This part holds the two bearings of a small upright belt shaft on top of a steel plate. Heights are from the plate's top, on the shaft's axis.

- Two 10 x 26 x 8 ball bearings at 0 to 8 and 20 to 28 mm; radial loads at peak torque about 480 N below and 310 N above, before belt pretension.
- A wave washer, 25.6 x 21.4, pressed to 1.4 mm, pushes the upper outer ring down with 40 N. That ring must be able to slide.
- The plate has a Ø22 hole, which supports the lower outer ring, and four M4 threads on Ø43 at 45°.
- A Ø15 washer and a screw turn with the shaft above the upper bearing.
- Another belt runs past on both sides, 24 mm from the axis, between heights 6 and 15 mm.
- Dry, indoors. Quantity: 3,000 a year.

Both bearings must line up, so one straight Ø26 H7 bore takes them, finished in a single cut. That makes it a turned part, from 6061-T6 bar, with the holes drilled afterwards.

The bore is 29.4 mm deep: 28 mm for the bearings and their gap, 1.4 mm for the pressed washer. A 2 mm shoulder with a Ø22 hole holds the washer at the top, and the shaft's Ø15 washer goes in through it. At the bottom the plate itself closes the bore, so no retaining ring is needed.

The passing belt limits the outside. The body is Ø34, which gives 4 mm of wall and leaves 7 mm to each run. The Ø52 flange is wider than the belt allows, but only 4 mm high, so it lies 2 mm below the belt. Four Ø4.5 holes at 45° keep the screw heads between the runs.

The model, in CadQuery:

```python
"""Bearing housing."""

import math
import cadquery as cq

CLEAR = {3: 3.4, 4: 4.5, 5: 5.5, 6: 6.6}
BREAK = 0.5
PLATE = 4
BEARING_OD, BEARING_W, BEARING_GAP, HOUSING_CIRCLE = 26, 8, 12, 43  # 6000 ball bearings
WAVE_H = 1.4


def polar(r, degrees, x=0):
    return x + r * math.cos(math.radians(degrees)), r * math.sin(math.radians(degrees))


def circle_of(d, count, start=0, x=0):
    return [polar(d / 2, start + 360 * k / count, x) for k in range(count)]


HOUSING_SCREWS = circle_of(HOUSING_CIRCLE, 4, 45)


def turned(outline):
    """A solid of revolution about z through the points (radius, z)."""
    return cq.Workplane("XZ").polyline(outline).close().revolve(360, (0, 0, 0), (0, 1, 0))


BEARING_SPAN = 2 * BEARING_W + BEARING_GAP


def housing_outline():
    bore, deep, c = BEARING_OD / 2, BEARING_SPAN + WAVE_H, BREAK
    return [(bore + c, 0), (26, 0), (26, PLATE), (17, PLATE), (17, deep + 2 - c), (17 - c, deep + 2), (11, deep + 2), (11, deep), (bore, deep), (bore, c)]


housing = (
    turned(housing_outline())
    .copyWorkplane(cq.Workplane("XY", origin=(0, 0, PLATE)))
    .pushPoints(HOUSING_SCREWS)
    .hole(CLEAR[4], PLATE)
)

result = housing
```
